Each wheel of a small crawler is driven through an exchangeable hexagon between the axle and the rim. Design that hexagon.

Datum: the outer face of the wheel bearing; z outward.
- Axle 2 mm across, with a 1 × 6 mm cross pin at z 1.0, already fitted when this part goes on from outside.
- Bearing: inner ring 2.9 mm across; beyond it are the shield and outer ring, which must not be touched.
- Rim: a hexagonal pocket 6.1 mm across flats, from z 0.9 to 3.2. A nut on the axle presses the rim inward against this part.
- Torque 185 mN m when a wheel jams.
- Grit and damp.
- 80,000 a year.

The pin is the weak point for the plastic. At 185 mN m each half of it presses with 185 / 4 = 46 N on about 2 mm² of slot wall, or 23 MPa if it touched all of it. But the pin is round and has play in the slot, so it first touches a narrow strip near its ends. Damp glass-filled nylon yields at about 100 MPa, so a jam presses the pin a few hundredths of a millimetre into the wall, until about 46 / 100 = 0.5 mm² carries it. The wall has four times that to offer, so the drive holds, but hard jams will add a little play. The material also moulds to size.

The hexagon is 6 mm across flats and 2.8 mm long, so it fills the rim's pocket with 0.05 mm a side and stands 0.5 mm out of it. The nut's force passes through it to the pin. A slot 1.2 mm wide and 1.1 mm deep is open towards the bearing, so the hub slides over the fitted pin.

On the same face a boss 2.9 mm across stands 0.3 mm proud. If the hub moves inward it can only meet the bearing's inner ring. The bore is 2.05 mm, a slip fit. The gate sits on a flat at that inner end.

CAD program (build123d, mm):

```python
"""Hub. z = 0 is the hexagon's inner face, 0.4 mm outward of the bearing's outer face.

HUB_AT and HUB_PIN are measured from a point 8.2 mm inward of the bearing's outer face.
"""

from functools import cache
from build123d import *

PIN_D = 1
JOURNAL_D = 2
MOULDED_BORE = JOURNAL_D + 0.05
HUB_AT = 8.6
HUB_PIN = 9.2
HUB_AF, HUB_L, HUB_BOSS, HUB_SLOT = 6, 2.8, 0.3, 1.2


def circles(places, diameter):
    with BuildSketch() as sketch:
        with Locations(*places):
            Circle(diameter / 2)
    return sketch.sketch


@cache
def make_hub():
    with BuildPart() as hub:
        with BuildSketch():
            RegularPolygon(HUB_AF / 2, 6, major_radius=False)
        extrude(amount=HUB_L)
        extrude(circles([(0, 0)], JOURNAL_D + 0.9), amount=-HUB_BOSS)  # 0.1 mm clear of the bearing; can meet its inner ring alone
        Hole(MOULDED_BORE / 2)
        Box(2 * HUB_AF, HUB_SLOT, 2 * (HUB_PIN + PIN_D / 2 - HUB_AT), mode=Mode.SUBTRACT)  # slot for the drive pin
    return hub.part


result = make_hub()
```
